A lead screw must travel without turning, and sensors must know where it is. This part, on the screw's top end, does both. Datum: the lower end of the screw's flats, on its axis.

- Screw: 6.35 mm, with two flats 4.2 mm apart over 6 mm, then a shoulder and an M4 stud. A 9 mm washer and a lock nut, 7 mm across flats, go on with a socket.
- Guide: printed rails leaving 24.6 × 12.6 mm. At one end a 1.6 mm wide rib reaches to 10.4 mm from the axis.
- At the other end a sensor board's face is 14.3 mm from the axis. Carry a 4 × 3 mm magnet facing it, centred 6 mm up, without glue.
- Torque 0.25 N m; speed 10 mm/s, no lubricant.
- At the end of the stroke it lands on a tube, 10.4 mm outside and 7 mm inside, with up to 400 N.
- 300 a year.

Acetal slides dry on printed nylon and mills cleanly. The block is 24 × 12 × 12 mm, which leaves 0.3 mm a side in the rails; its long side keeps the force from 0.25 N m down to about 11 N at each of two corners.

A 4.3 mm slot fits the screw's flats. It is longer than the screw is wide, so the slider can shift about 0.7 mm each way and follow printed rails. The middle is cut down to 5.7 mm, 0.3 mm below the screw's shoulder, so that the lock nut tightens on steel and doesn't crush the plastic. Level with the shoulder would leave no play: a floor milled slightly high would take the nut's clamp, and the slider couldn't shift. The floor is held within 0.1 mm, which leaves 0.1 mm of play even if the screw's flats are 0.1 mm short. The saddle is 12.5 mm wide for the socket.

Landing on the stop tube loads the foot with under 20 MPa, which acetal bears.

One end has a groove, 3.2 mm wide and 2.4 mm deep, for the rib. With a groove at that end only, the magnet always faces the sensors. The magnet sits in a 4.05 mm pocket, sunk 0.8 mm, and the rim is staked hot to a 3.3 mm mouth that holds it.

CAD program (CadQuery, mm):

```python
"""Slider."""

import cadquery as cq

LEAD_IN = 0.4  # chamfer of the block's top and bottom edges, the slot's lower mouth and the unstaked pocket
TONGUE_W = 4.2
SLIDER_L, SLIDER_W, SLIDER_H, SLIDER_CORNER = 24, 12, 12, 1
KEY_L, KEY_W = 9.5, TONGUE_W + 0.1
GROOVE_W = 3.2
GROOVE_DEPTH = 2.4
SADDLE_W, SADDLE_Z = 12.5, 5.7  # room for the lock nut and its socket; the floor, within 0.1, stays below the screw's shoulder at 6
MAGNET_H = 3
MAGNET_SEAT = 4.05
MAGNET_SINK = 0.8
STAKE_D, STAKE_MOUTH = 5, 3.3  # the hot punch, and the lip that it leaves over the magnet
UP = (True, True, False)


def seat(work, d, depth):
    """A bore with its lead-in, at the current locations."""
    return work.cskHole(d, d + 2 * LEAD_IN, 90, depth)


staked = True

slider = (
    cq.Workplane("XY")
    .box(SLIDER_L, SLIDER_W, SLIDER_H, centered=UP)
    .edges("|Z")
    .chamfer(SLIDER_CORNER)
    .edges("not |Z")
    .chamfer(LEAD_IN)
)

groove = (
    cq.Workplane("XY")
    .center(SLIDER_L / 2, 0)
    .slot2D(2 * GROOVE_DEPTH, GROOVE_W)
    .extrude(SLIDER_H)
)
saddle = cq.Workplane("XY", origin=(0, 0, SADDLE_Z)).box(
    SADDLE_W, 2 * SLIDER_W, SLIDER_H, centered=UP
)
key = cq.Workplane("XY").slot2D(KEY_L, KEY_W).extrude(SADDLE_Z)

slider = (
    slider.cut(groove)
    .cut(saddle)
    .cut(key)
    .faces("<Z")
    .edges(cq.selectors.BoxSelector((-KEY_L / 2, -KEY_W, -1), (KEY_L / 2, KEY_W, 1)))
    .chamfer(LEAD_IN)
)

end = slider.faces("<X").workplane(origin=(-SLIDER_L / 2, 0, SLIDER_H / 2)).pushPoints([(0, 0)])
if staked:
    magnet = (
        cq.Workplane("YZ", origin=(-SLIDER_L / 2 + MAGNET_SINK, 0, SLIDER_H / 2))
        .circle(MAGNET_SEAT / 2)
        .extrude(MAGNET_H)
    )
    slider = end.cboreHole(STAKE_MOUTH, STAKE_D, MAGNET_SINK / 2, MAGNET_SINK).cut(magnet)
else:
    slider = seat(end, MAGNET_SEAT, MAGNET_SINK + MAGNET_H)

result = slider
```
